On our harvester an endless chain of rods sweeps lettuces onto a belt. Three rollers on a cross shaft hold its upper run down, clear of a beam. You are designing the body of that shaft, between its two end journals.

- **Rollers:** bore 45.4 mm, 44 wide, centred on the machine's middle and 655 to each side. Each is fixed by a grub screw and slid on from an end.
- **Cheek plates:** inner faces 763 from the middle. A bearing unit on each reaches 33 inward.
- **Journals:** each has a 38.6 mm spigot, 25 long, that enters the body. Each has a 5 mm collar, 45 across, between the body and its bearing, and needs 2 mm of air before the bearing's ring.
- **Load:** each roller is pushed up with about 250 N. A sag of 2 mm does no harm.

It turns at up to about 250 rpm, in wet leaves and wash water. One per machine, 25 machines a year.

Rollers with a 45.4 bore call for a 45 mm tube, used as drawn, with no turning over its length. A 3 mm wall is enough. The three rollers bend it with about 120 N m at the middle, which is 30 MPa on 3,900 mm³, and it sags about 1.4 mm.

The length follows from the ends. Bearing, air gap and collar take 40 mm from each cheek, so the tube is sawn to 2 x (763 - 40) = 1,446 mm.

Stainless 304 keeps the surface free of rust, so that the rollers can still be slid along it and off. There are no cross holes: the grub screws bite anywhere, and a roller can be set to its strand on assembly. Both ends are square and plain for the journals to be welded in, and the 39 mm bore takes their spigots. Each weld must then be ground flush with the tube: a roller clears it by only 0.2 mm all round, and would not pass a bead.

The part in build123d (millimetres):

```python
"""Guide shaft tube."""

from build123d import *

WALL_X = 760
WALL_T = 3
CHEEK_X = WALL_X + WALL_T
SHAFT_D = 45
SHAFT_WALL = 3


def bore(at, way, d, depth, mode=Mode.SUBTRACT):
    """A hole from a point along a direction, in the part that is being built."""
    with Locations(Plane(at, z_dir=way).location):
        Cylinder(d / 2, depth, align=(Align.CENTER, Align.CENTER, Align.MIN), mode=mode)


SHAFT_END = 40  # from a bearing's seat to the end of its shaft's tube
d = SHAFT_D
wall = SHAFT_WALL
length = 2 * (CHEEK_X - SHAFT_END)
holes = ()

with BuildPart() as tube:
    Cylinder(d / 2, length)
    Cylinder(d / 2 - wall, length, mode=Mode.SUBTRACT)
    for z, size in holes:
        bore((-d / 2, 0, z), (1, 0, 0), size, d)

result = tube.part
```
